The shift cable of a car gearbox turns an upright 14 mm shaft through this lever. The cable pulls with up to 200 N on a ball whose stud has a shank 6 mm in diameter and 6 mm long, to be fixed at x −36, y −30 mm from the shaft's axis. A 34 mm collar on the shaft carries the lever from below. On top lie two 6 mm weight plates, which smooth the feel of the change. They reach out to x 118 mm and have holes for 6 mm rivets at x 27, y −16 and x 86, y 6. The whole group turns 23° each way, outside the gearbox under the bonnet. 200,000 a year.

All the interfaces lie in one plane, so the lever is a flat stamping with no bends. It is 6 mm thick, the length of the ball stud's shank, which can then be welded flush from below.

A short arm holds the ball 47 mm from the axis, where 200 N gives 9.4 Nm. At its neck, about 13 mm wide, the bending stress is near 200 × 12/164 = 15 MPa, so S355 is ample and welds well to the collar and the stud.

On the other side the plate follows the outline of the weights out to 118 mm. It supports them fully and adds a third layer of moving mass for no extra part.

The shaft's hole is 14.3 mm. The two 6.1 mm rivet holes are drilled and countersunk from below, so the rivet heads lie flush.

The model, in OpenSCAD:

```openscad
// Shift lever.

$fn = 96;

SELECTOR_R = 7;
LEVER_T = 6;
BALL_AT = [-36, -30];
STUD_SHANK = 6;
WEIGHT = [[31, -33, 5], [39, -24, 5], [47, -28, 5], [80, -34, 20], [115, -14, 15], [118, 18, 15], [100, 40, 12], [78, 42, 6],
          [76, 20, 5], [56, 4, 20]];  // corners with their radii
LEVER_ARM = [[-30, -18, 8], [-50, -29, 8], [-38, -43, 8], [-22, -28, 8]];
LEVER_HEEL = [[22, 12, 12], [2, 20, 15], [-19, 12, 12], [-19, -10, 8]];
RIVETS = [[27, -16], [86, 6]];
RIVET_D = 6;
RIVET_FLARE = 8.6;
eps = 0.01;

function spot(corner) = [corner[0], corner[1]];

// An outline from corners [u, v, radius].
function rounded(corners) = [
    for (k = [0 : len(corners) - 1])
        let (
            n = len(corners),
            p = spot(corners[k]),
            come = p - spot(corners[(k + n - 1) % n]),
            go = spot(corners[(k + 1) % n]) - p,
            turn = atan2(cross(come, go), come * go),  // positive to the left
            leg = min(corners[k][2] * tan(abs(turn) / 2), 0.48 * norm(come), 0.48 * norm(go)),
            r = leg / tan(turn / 2),
            dir = come / norm(come),
            centre = p - dir * leg + r * [-dir[1], dir[0]],
            heading = atan2(dir[1], dir[0]),
            steps = max(2, ceil($fn * abs(turn) / 360))
        )
        for (i = [0 : steps])
            let (a = heading + turn * i / steps)
            centre + r * [sin(a), -cos(a)]
];

// Countersunk hole, flared at the underside.
module rivet_hole() {
    translate([0, 0, -eps])
        cylinder(d = RIVET_D + 0.1, h = LEVER_T + 2 * eps);
    translate([0, 0, -eps])
        cylinder(r1 = RIVET_FLARE / 2 + eps, r2 = 0, h = RIVET_FLARE / 2 + eps);
}

module lever() {
    difference() {
        linear_extrude(height = LEVER_T)
            difference() {
                polygon(rounded(concat(LEVER_ARM, WEIGHT, LEVER_HEEL)));
                circle(r = SELECTOR_R + 0.15);
                translate(BALL_AT)
                    circle(r = STUD_SHANK / 2 + 0.05);
            }
        for (at = RIVETS)
            translate(at)
                rivet_hole();
    }
}

lever();
```
